A motor shaft swings a patient's forearm through this lever. It is a straight member, square to the shaft; distances are from the shaft's axis.

- Root: a stainless steel hub whose 12 mm round shoulder lies at 14 mm. The joint is permanent, and a locating spigot will be turned on the hub to suit.
- Cuff: a plastic bead and a 32 mm wide clamp, both bored for 12 mm, slide and turn on the lever. The clamp's middle is normally at 199 mm and moves up to 60 mm further out for long arms. The cuff must come off at the free end.
- Load: 13.5 N m of bending at the shaft in all, from the drive's slipping torque and the forearm's weight.
- Touched by patients, so it must not rust or need paint.
- 10 a year.

The cuff fixes the outside at 12 mm, bare and smooth, because paint would wear off under the sliding clamp. Stainless 304 tube answers that and welds to the stainless hub, with the weld polished flush.

With the cuff furthest out, the clamp ends at 199 + 60 + 16 = 275 mm. The tube runs from 14 to 280 mm, so the clamp always grips over its full width.

The wall is 2.5 mm. That leaves a 7 mm bore for the hub's spigot and a section modulus of 150 mm3, so 13.5 N m gives 90 MPa, less than half the proof stress of annealed 304 beside the weld. Under 68 N at the clamp's middle, which gives that moment, the tube bends by about 0.8 mm.

It is simply sawn to 266 mm. The free end has a 0.6 mm chamfer outside, which leads the cuff on.

The model, in FreeCAD:

```python
"""Lever tube."""

import FreeCAD as App
import Part
from FreeCAD import Vector

TUBE_D = 12
TUBE_CHAMFER = 0.6
LEVER_WALL = 2.5
LEVER_FROM, LEVER_TO = 14, 280

start = Vector(LEVER_FROM, 0, 0)
along = Vector(1, 0, 0)
length = LEVER_TO - LEVER_FROM

tube = Part.makeCylinder(TUBE_D / 2, length, start, along)
end_edges = [e for e in tube.Edges if abs(e.CenterOfMass.x - LEVER_TO) < 0.01]
tube = tube.makeChamfer(TUBE_CHAMFER, end_edges)
tube = tube.cut(Part.makeCylinder(TUBE_D / 2 - LEVER_WALL, length, start, along))

result = tube
Part.show(result)
```
